Behind each of two motor drives in a robot arm, a wiring harness comes out of a pipe on the axis. This part steadies the pipe's free end and gives the harness a point to be tied to.

Datum is the plane of three pillar ends, with M3 threads on a 62 mm circle, 120° apart. The pipe, 20 mm outside and 19 mm inside, comes up through the middle and ends 4 mm above the datum. It turns slowly against this part, by up to 340°, with no chance to grease it. An encoder's back lies 2 mm below the datum and the end of a fast shaft 3 mm below.

The tie sits about 15 mm above the datum and may be pulled with 20 N. The harness should leave the pipe straight. Wires must not chafe. Yearly need: 2,000.

Steel turning in an ungreased guide suggests nylon, and 2,000 a year with a guide, legs and tie point in one piece suggests a moulding. PA6 does both jobs.

Three legs, 8 mm wide and 3 mm thick, run from the pillars to a central collar 8 mm high. Everything lies above the datum, so the encoder and fast shaft stay clear. The collar's socket is 20.3 mm across and 4.5 mm deep: 0.3 mm of play lets the pipe turn, and 0.5 mm is left beyond its end. An 18.6 mm throat covers the pipe's sawn edge, then flares to 21.6 mm for the wires.

One finger, 3 × 6 mm, rises to 20 mm. Its inner face is 9.5 mm from the axis, in line with the pipe's bore, so the tied harness runs straight. Rounded corners and taper leave it a section modulus of 7.5 mm³ at the collar's top. A 20 N pull 7 mm above the collar gives 140/7.5 = 19 MPa, which PA6 bears. Collar and finger taper slightly so that they leave the mould.

CAD program (build123d, mm):

```python
"""Large tie bracket."""

import functools
import math
from collections import namedtuple
from build123d import *

DRAFT = 1.5
LEAD = 0.4  # lead-in chamfers and broken edges
FREE = 0.2
THIN_SHEET = 1.5
Unit = namedtuple("Unit", "od flange pcd screw body depth out_z in_z bore shaft out_d out_pcd out_count out_start out_screw in_d in_pcd web pipe pipe_bore bush")
UNIT_25 = Unit(115, 9, 102, 4, 90, 27.5, 21, -33.5, 29, 35, 76, 57, 12, 0, 4, 42, 35.5, 7, 20, 19, 42)
Motor = namedtuple("Motor", "unit od stack overhang gap bore bearing tail_bore brake_d brake_h pcd encoder_d lead_angle")
MOTOR_85 = Motor(UNIT_25, 85, 13, 5.5, 63, 51, (25, 37, 7), 21.5, 70, 18, 62, 46, 120)
FINGER = (6, THIN_SHEET)
SPIDER_T, SPIDER_LEG, SPIDER_COLLAR, SPIDER_FINGER, OUTER_FINGER_R = 3, 8, 8, 20, 33  # the drives' moulded tie brackets
PIPE_SOCKET, PIPE_PLAY, BELL = 4, 0.3, 1.5  # how far a pipe's free end is guided, its play there, the flare behind it


def facing(way, at=(0, 0, 0)):
    """A plane through a point that looks along +X, -X, +Y, -Y, +Z or -Z. Its own x is the part's x, or the part's y where it looks along x."""
    normal = [(1 if way[0] == "+" else -1) * (axis == way[1]) for axis in "XYZ"]
    return Plane(origin=at, x_dir=(0, 1, 0) if way[1] == "X" else (1, 0, 0), z_dir=normal)


def ring(pcd, count, start=0):
    return [polar(pcd / 2, start + 360 * k / count) for k in range(count)]


def lean(depth):
    """What the draft takes off a moulded wall at that distance from the parting."""
    return abs(depth) * math.tan(math.radians(DRAFT))


def oblong(w, h, r, inset=0):
    with BuildSketch() as outline:
        RectangleRounded(w - 2 * inset, h - 2 * inset, max(r - inset, 1))
    return outline.face()


def stack(outline, plane, levels, ruled=True):
    """A solid through copies of an outline, each at (height, inset) over the plane."""
    return Solid.make_loft([plane.offset(h) * outline(inset).outer_wire() for h, inset in levels], ruled)


def spun(points, plane=Plane.XY):
    """A solid of revolution from (radius, height) corners."""
    return plane * Solid.revolve(Face(Wire.make_polygon([(r, 0, z) for r, z in points])), 360, Axis.Z)


def pillar_points(motor):
    return ring(motor.pcd, 3, 60)


def bell_mouth(unit, play):
    """The half section of a socket that hides a pipe's sawn end, and of the flare behind it."""
    socket, throat, floor = (unit.pipe + play) / 2, unit.pipe_bore / 2 - FREE, PIPE_SOCKET + 0.5
    return [(socket + LEAD, 0), (socket, LEAD), (socket, floor), (throat, floor), (throat, floor + 1), (throat + BELL / 4, SPIDER_COLLAR - 1.2), (throat + BELL, SPIDER_COLLAR)]


def finger_root(motor):
    """In line with the pipe's bore, so that the harness leaves it straight."""
    return motor.unit.pipe_bore / 2


def pierce(points, d):
    """Round holes in the sketch that is being drawn."""
    with Locations(*points):
        Circle(d / 2, mode=Mode.SUBTRACT)


motor = MOTOR_85
outer_finger = False

collar, fingers = finger_root(motor) + BELL + SPIDER_T, [(finger_root(motor) + SPIDER_T / 2, PIPE_SOCKET + 1), (-OUTER_FINGER_R - SPIDER_T / 2, 0)][:1 + outer_finger]
with BuildPart() as bracket:
    with BuildSketch():
        with PolarLocations(motor.pcd / 4, 3, 60):
            SlotCenterToCenter(motor.pcd / 2, SPIDER_LEG)
        if outer_finger:
            SlotCenterPoint((fingers[1][0] / 2, 0), fingers[1], SPIDER_LEG)
        pierce(pillar_points(motor), 3 + FREE)
    extrude(amount=SPIDER_T)
    Cone(collar, collar - lean(SPIDER_COLLAR), SPIDER_COLLAR, align=(Align.CENTER, Align.CENTER, Align.MIN))
    add(spun([(0, 0), *bell_mouth(motor.unit, PIPE_PLAY), (0, SPIDER_COLLAR)]), mode=Mode.SUBTRACT)
    for x, root in fingers:
        add(stack(functools.partial(oblong, SPIDER_T, FINGER[0], 1), facing("+Z", (x, 0, 0)), [(root, 0), (SPIDER_FINGER, 0.2)]))

result = bracket.part
```
